An electrical cabinet stands between the two column plates of a welding positioner. Something must join the plates at the foot and keep the cabinet from shifting.

Datum: the machine's middle, the frame's top face and the cabinet's front face.

- The column plates' inner faces lie 265 mm to each side; their front edges stand 15 mm ahead of the cabinet.
- The cabinet has two holes for M8 bolts, 222 mm to each side and 28 mm up.
- Two other M8 bolt heads, 15 mm over the corners, stand on the cabinet 215 mm to each side and 68 mm up. They must stay free.
- The cabinet's 25 kg or so rests on the frame; allow its own weight again as a horizontal push.

Needed: 40 a year.

A flat bar across the cabinet's front does both jobs. It is 530 mm long, to fill the space between the column plates, and is welded to them.

The load is small. Half of 250 N at a bolt, 43 mm from the weld, makes 5.4 Nm; on a section 50 mm high and 8 mm thick that is 10 MPa. Mild steel S235 is enough, and 8 mm stays behind the plates' front edges.

The height is limited from above: the free bolt heads begin 60.5 mm up. The bar runs from 7 to 57 mm, which leaves 3.5 mm. The two 9 mm holes therefore sit 4 mm below its middle.

Laser cutting makes outline and holes in one go, with no further machining. The bar is painted with the frame.

The model, in build123d:

```python
"""Sill, drawn flat about its own middle: x across the machine, y up, z forward.

SILL_Z and SILL_BOLT_Z are heights above the floor; the frame's top face lies at 104.
"""

from build123d import *

SIDES = (-1, 1)  # near, far
CLEAR = {4: 4.5, 5: 5.5, 6: 6.6, 8: 9, 10: 11, 12: 13.5}
COLUMN_T = 20
COLUMN_Y = 285
SILL_T, SILL_H, SILL_Z = 8, 50, 136
SILL_L = 2 * (COLUMN_Y - COLUMN_T)
SILL_BOLT_Y, SILL_BOLT_Z = 222, 132

with BuildPart() as part:
    Box(SILL_L, SILL_H, SILL_T)
    with Locations(*[(s * SILL_BOLT_Y, SILL_BOLT_Z - SILL_Z) for s in SIDES]):
        Hole(CLEAR[8] / 2)

result = part.part
```
